- Closes the long service opening of a robot arm's cast aluminium upper link, over two drive boards and a harness. It carries no arm load, but it is the largest surface the customer sees.
- Datum: the shoulder joint's axis in the plane of the casting's rim; x toward the elbow, z outward.
- The rim runs from x = −50 to 444, about 95 mm wide at the shoulder and 87 mm at the elbow, with rounded ends.
- The rim has nine M3 threads: at x = 0, 133.3, 266.7 and 400 with y = ±37, and at (−39, 0). The one at (133.3, −37) has a counterbore 5.6 mm wide and 1.8 mm deep.
- Underneath, plugs reach z = 28 near x = 0, and a harness bend z = 30.5 near x = 400.
- It must stay flat and unstressed from 30 K below to 30 K above its fitting temperature.
- 300 a year; staff remove it for service.

A visible shell 494 mm long, made 300 times a year, justifies a mould; ABS gives the finish. The wall is 2.5 mm, and the shell stands about 36 mm high to clear the plugs and the harness bend.

Length is the real problem. ABS grows more than aluminium: about 0.2% over 30 K, and I allow 0.1% for scatter in shrinkage. The farthest screw is 277 mm from the locating one, so it may shift by 0.83 mm. One screw therefore has a 5.4 mm spigot in the counterbore. The other eight stand in slots that point toward it, drawn out by up to 1.7 mm.

Only the screw bosses touch the rim; the edge stays 0.3 mm clear, so small waves in it do not lift the cover. Bosses and recesses have 1° of draft. Seven shallow flutes, 0.55 mm deep, break up the broad face and leave 1.95 mm of wall.

The part in FreeCAD (millimetres):

```python
"""Upper arm cover."""

import FreeCAD as App
import Part
from FreeCAD import Vector
import math

UPPER_ARM = 400
A2_SEAM = 67
A3_SEAM = 50
METRIC = {2: (0.4, 2.4, 3.8, 1.5), 2.5: (0.45, 2.9, 4.5, 2), 3: (0.5, 3.4, 5.5, 2.5), 4: (0.7, 4.5, 7, 3), 5: (0.8, 5.5, 8.5, 4), 6: (1, 6.6, 10, 5),
          8: (1.25, 9, 13, 6), 14: (2, 15.5, 21, 12)}
CLEAR, HEAD = ({d: row[k] for d, row in METRIC.items()} for k in (1, 2))
ROUND = math.sqrt(0.5)
COVER_WALL = 2.5
COVER_GAP = 0.3
FLUTE_R = 25
FLUTE_RUN_OUT = 50
X, Z = Vector(1, 0, 0), Vector(0, 0, 1)


def both_sides(*spots):
    return tuple((x, side * y, side * way) for x, y, way in spots for side in (1, -1))


def fluted(steps, *stations):
    """Flutes side by side, from stations of x, pitch and depth."""
    return tuple(tuple((x, k * pitch, depth) for x, pitch, depth in stations) for k in steps)


def leaning(origin, degrees):
    """A rim that faces +X, turned about Z."""
    return App.Placement(Vector(*origin), App.Rotation(Z, degrees) * App.Rotation(Vector(1, 1, 1), 120))


RIM_TILT = 2
TUBES = ((((A2_SEAM, 0), (A2_SEAM, 50), 50), ((127, 0), (93, 50), 50, 15, 12, ROUND), ((123, UPPER_ARM), (81, UPPER_ARM - 44), 44, 15, 20, ROUND),
          ((A3_SEAM, UPPER_ARM), (A3_SEAM, UPPER_ARM - 44), 44)),
         (((A2_SEAM, 0), (A2_SEAM, -50), 50), ((127, 0), (180, -50), 50, 15, 39, 0.77), ((123, UPPER_ARM), (164, UPPER_ARM + 44), 44, 15, 31, 0.77),
          ((A3_SEAM, UPPER_ARM), (A3_SEAM, UPPER_ARM + 44), 44)))
RIM = leaning((143, 0, 0), RIM_TILT)  # z is the way the cover comes off, x runs along the link
SCREW = 3
SCREWS = (*both_sides(*((k * UPPER_ARM / 3, 37, 90) for k in range(4))), (-39, 0, 180))  # of the cover, in the rim's plane, with the direction to the nearest wall
GATE = (8, 47)  # of the cover's mould, in the rim's plane
DATUM = SCREWS[3][:2]  # of a long cover, the one screw that has a spigot; the others stand in slots
FLUTES = fluted(range(-3, 4), (20, 9.7, 0.55), (380, 9.2, 0.55))  # in the cover, each with two stations of x, y and depth in the rim's plane
COVER_FLOOR = 2.5
COVER_SPIGOT = 1.5
COVER_STRAIN = 0.003  # of ABS against the casting, either way: 0.1% of scatter in its shrinkage, and 30 K


def draft(height, degrees=1):
    return height * math.tan(math.radians(degrees))


def flute(start, end):
    """The round bar that leaves a flute, through two points of its axis."""
    way = (end - start).normalize()
    return Part.makeCylinder(FLUTE_R, (end - start).Length + 2 * FLUTE_RUN_OUT, start - way * FLUTE_RUN_OUT, way)


def control_rows(rows, wall):
    """A half tube's rows as spine, crest, half width, spine radius, crest radius and fullness, drawn in by wall."""
    spine, crest = ([Vector(*row[k]) for row in rows] for k in (0, 1))
    side = math.copysign(1, (crest[1] - crest[0]).cross(spine[0] - crest[0]).z)
    inward = [Vector(0, 0, side).cross(b - a).normalize() for a, b in zip(crest, crest[1:])]
    out = []
    for k, row in enumerate(rows):
        if k in (0, len(rows) - 1):
            across = (spine[k] - crest[k]).normalize()
            out.append((spine[k], crest[k] + across * wall, row[2] - wall, 0, 0, ROUND))
        else:
            a, b = inward[k - 1], inward[k]
            bend = side * a.cross(b).z
            out.append((spine[k], crest[k] + (a + b) * (wall / (1 + a.dot(b))), row[2] - wall, row[3], row[4] - wall * round(bend), row[5]))
    return out


def quarter(run, weights, side):
    """One face of a half tube, above or below the XY plane."""
    count = len(run)
    poles = [[row[0] + Vector(0, 0, side * row[2]), row[1] + Vector(0, 0, side * row[2]), row[1]] for row in run]
    surface = Part.BSplineSurface()
    surface.buildFromPolesMultsKnots(poles, [count, count], [3, 3], [0.0, 1.0], [0.0, 1.0], False, False, count - 1, 2,
                                     [[weight, weight * row[5], weight] for row, weight in zip(run, weights)])
    return surface.toShape()


def half_tube(rows):
    """Its faces: straight runs and rounded corners, each a quarter above and a quarter below the XY plane."""
    def toward(k, j):
        (spine, crest, width, spine_r, crest_r, full), other = rows[k], rows[j]
        share = spine_r / (other[0] - spine).Length
        return (spine + (other[0] - spine) * share, crest + (other[1] - crest).normalize() * crest_r, width + (other[2] - width) * share, 0, 0, full)

    runs, last = [], rows[0]
    for k in range(1, len(rows) - 1):
        runs += [((last, toward(k, k - 1)), (1.0, 1.0)), ((toward(k, k - 1), rows[k], toward(k, k + 1)), (1.0, ROUND, 1.0))]
        last = toward(k, k + 1)
    runs.append(((last, rows[-1]), (1.0, 1.0)))
    return [quarter(run, weights, side) for run, weights in runs for side in (1, -1)]


def skin(wall=0.0):
    """The link's outer body or, with a wall, the room inside it, in the rim's coordinates."""
    faces = [face for rows in TUBES for face in half_tube(control_rows(rows, wall))]
    edges = [edge for face in faces for edge in face.Edges]
    for seam in (A2_SEAM, A3_SEAM):
        end = [edge for edge in edges if abs(edge.CenterOfMass.x - seam) < 1e-3]
        faces.append(Part.Face(Part.Wire(Part.sortEdges(end)[0])))
    shell = Part.Compound(faces)
    shell.sewShape(1e-5)
    return Part.makeSolid(shell).transformed(RIM.inverse().toMatrix())


def over_skin(body, x, y, height):
    """The point that stands so high on the cover's skin, over a point of the rim's plane."""
    ray = Part.makeLine(Vector(x, y, 0), Vector(x, y, 100))
    point = max((vertex.Point for vertex in ray.common(body).Vertexes), key=lambda hit: hit.z)
    face = min(body.Faces, key=lambda f: f.distToShape(Part.Vertex(point))[0])
    normal = face.normalAt(*face.Surface.parameter(point))
    return point + normal * math.copysign(height, normal.z)


def cover_body():
    """The link's fluted skin, with a narrow flat at the rim for the gate."""
    outer = skin()
    beyond = Part.makeBox(1200, 100, 400, Vector(-600, GATE[1], -200)).rotated(Vector(*GATE), X, 1)
    body = outer.cut(beyond)
    for stations in FLUTES:
        body = body.cut(flute(*[over_skin(outer, x, y, FLUTE_R - depth) for x, y, depth in stations]))
    return body


def screw_post(x, y, d, z, high, lean):
    """A drafted boss, recess or hole at a cover's screw, from z up. Away from a long cover's spigot it is drawn out toward it, so that the cover can grow and shrink."""
    away = Vector(x, y, 0) - Vector(*DATUM)
    stretch = round(2 * COVER_STRAIN * away.Length, 1)
    r, top_r = d / 2, d / 2 + draft(high, lean)

    def turned(angle):
        if lean:
            return Part.makeCone(r, top_r, high, Vector(0, 0, 0), Z, angle)
        return Part.makeCylinder(r, high, Vector(0, 0, 0), Z, angle)

    if not stretch:
        return turned(360).translated(Vector(x, y, z))
    half = stretch / 2
    section = Part.makePolygon([Vector(-half, -r, 0), Vector(-half, r, 0), Vector(-half, top_r, high), Vector(-half, -top_r, high), Vector(-half, -r, 0)])
    middle = Part.Face(section).extrude(Vector(stretch, 0, 0))
    ends = [turned(180).rotated(Vector(0, 0, 0), Z, -90 * side).translated(Vector(side * half, 0, 0)) for side in (1, -1)]
    post = middle.multiFuse(ends).removeSplitter()
    return post.rotated(Vector(0, 0, 0), Z, math.degrees(math.atan2(away.y, away.x))).translated(Vector(x, y, z))


def cover_room():
    """The room under a cover, less its screw bosses and their ribs."""
    boss, high = HEAD[SCREW] + 3.8, 45
    room = skin(COVER_WALL).cut(Part.makeBox(1100, 180, 200, Vector(-550, -90, COVER_GAP / 2 - 200)))
    wide = 0.9 + draft(high)
    section = Part.makePolygon([Vector(0, -0.9, 0), Vector(0, 0.9, 0), Vector(0, wide, high), Vector(0, -wide, high), Vector(0, -0.9, 0)])
    rib = Part.Face(section).extrude(Vector(20, 0, 0))
    for x, y, way in SCREWS:
        room = room.cut(screw_post(x, y, boss, 0, high, 1))
        room = room.cut(rib.rotated(Vector(0, 0, 0), Z, way).translated(Vector(x, y, COVER_GAP + 0.5)))
    return room


def cover_pins():
    """The screws' recesses and holes."""
    recess, high = HEAD[SCREW] + 0.7, 50
    pins = []
    for x, y, _ in SCREWS:
        pins.append(screw_post(x, y, recess, COVER_FLOOR, high, 1))
        under = COVER_SPIGOT * ((x, y) == DATUM)
        pins.append(screw_post(x, y, CLEAR[SCREW], -under, COVER_FLOOR + under, 1))
    return pins


def cover_void():
    """What lies below the rim, less the bosses' feet and spigots."""
    foot, spigot = HEAD[SCREW] + 2.5, 2 * SCREW - 0.6
    void = Part.makeBox(1100, 180, 100 + COVER_GAP, Vector(-550, -90, -100))
    for x, y, _ in SCREWS:
        void = void.cut(screw_post(x, y, foot, 0, 1, 0))
    return void.cut(Part.makeCylinder(spigot / 2, COVER_SPIGOT, Vector(*DATUM, -COVER_SPIGOT)))


cover = cover_body()
cover = cover.cut(cover_room())
cover = cover.cut(cover_void())
for pin in cover_pins():
    cover = cover.cut(pin)

result = cover.removeSplitter()
Part.show(result)
```
